Crates, sacks and tools ride on this surface, the top of a tracked cargo chassis, up to 300 kg in all. It lies on a frame of 30 mm square tubes, 1,150 by 820 mm outside, whose corners are rounded to 2.5 mm. From the deck's middle, the five cross tubes are centred at 0, ±280 and ±560 mm along it, and two lines of bearers run lengthwise at ±145 mm. Eight rail posts, 20 mm square, stand on the side tubes at ±159 and ±477.5 mm along and ±399 mm across, and pass through this level. People lift loads over the edge with bare hands, in rain and mud. Weight matters, as the deck is lifted off for service; 300 a year.

The tubes leave bays of at most 250 by 260 mm, so the sheet can be thin. With 3,000 N spread over the deck the pressure is 0.0032 N/mm², and a bay of 1.5 mm mild steel S235 held at its edges sees 0.308 × 0.0032 × 250² / 1.5² = 27 MPa. It weighs 11 kg; 3 mm would weigh twice that. A hard, narrow foot under a heavy load can still dent it.

It is laser cut to 1,148 by 818 mm. The edge ends 1 mm inside the frame, over the tubes' rounded corners, which leaves a small groove for stitch welds.

Eight notches of 21 mm, open at the long edges, clear the posts by 0.5 mm, so the posts stand directly on the tubes and the sheet carries none of the rail's load.

The sheet is too large to tumble. Its top edge is broken by 0.3 mm with a flap disc before painting.

CAD program (OpenSCAD, mm):

```openscad
// Deck sheet. Notched for the posts, which stand on the side tubes.

$fn = 96;
eps = 0.01;

EDGE_BREAK = 0.3;  // open cut edges of pieces too large or thin to tumble are dressed by hand before painting
DECK_L = 1150;
DECK_W = 820;
DECK_SHEET = 1.5;
SHEET_INSET = 1;
CORNER_R = 2;
RAIL_TUBE = [20, 20, 2];
RAIL_L = 975;
POSTS = 4;
RAIL_Y = DECK_W / 2 - SHEET_INSET - RAIL_TUBE[0] / 2;
POST_PITCH = (RAIL_L - RAIL_TUBE[0]) / (POSTS - 1);
NOTCH = [RAIL_TUBE[0] + 1, RAIL_TUBE[1] + 1];

// Rounded sheet with its top edge chamfered
module blank() {
    x = DECK_L / 2 - SHEET_INSET - CORNER_R;
    y = DECK_W / 2 - SHEET_INSET - CORNER_R;
    hull()
        for (sx = [-1, 1], sy = [-1, 1])
            translate([sx * x, sy * y, 0]) {
                cylinder(r = CORNER_R, h = DECK_SHEET - EDGE_BREAK);
                cylinder(r = CORNER_R - EDGE_BREAK, h = DECK_SHEET);
            }
}

// Post notch, flared at the top to chamfer its edges
module notch() {
    flare = EDGE_BREAK + eps;
    translate([-NOTCH[0] / 2, -NOTCH[1] / 2, -eps])
        cube([NOTCH[0], NOTCH[1], DECK_SHEET + 2 * eps]);
    translate([0, 0, DECK_SHEET - EDGE_BREAK])
        linear_extrude(height = flare,
                       scale = [1 + 2 * flare / NOTCH[0], 1 + 2 * flare / NOTCH[1]])
            square(NOTCH, center = true);
}

difference() {
    blank();
    for (i = [0 : POSTS - 1], side = [-1, 1])
        translate([(i - (POSTS - 1) / 2) * POST_PITCH, side * RAIL_Y, 0])
            notch();
}
```
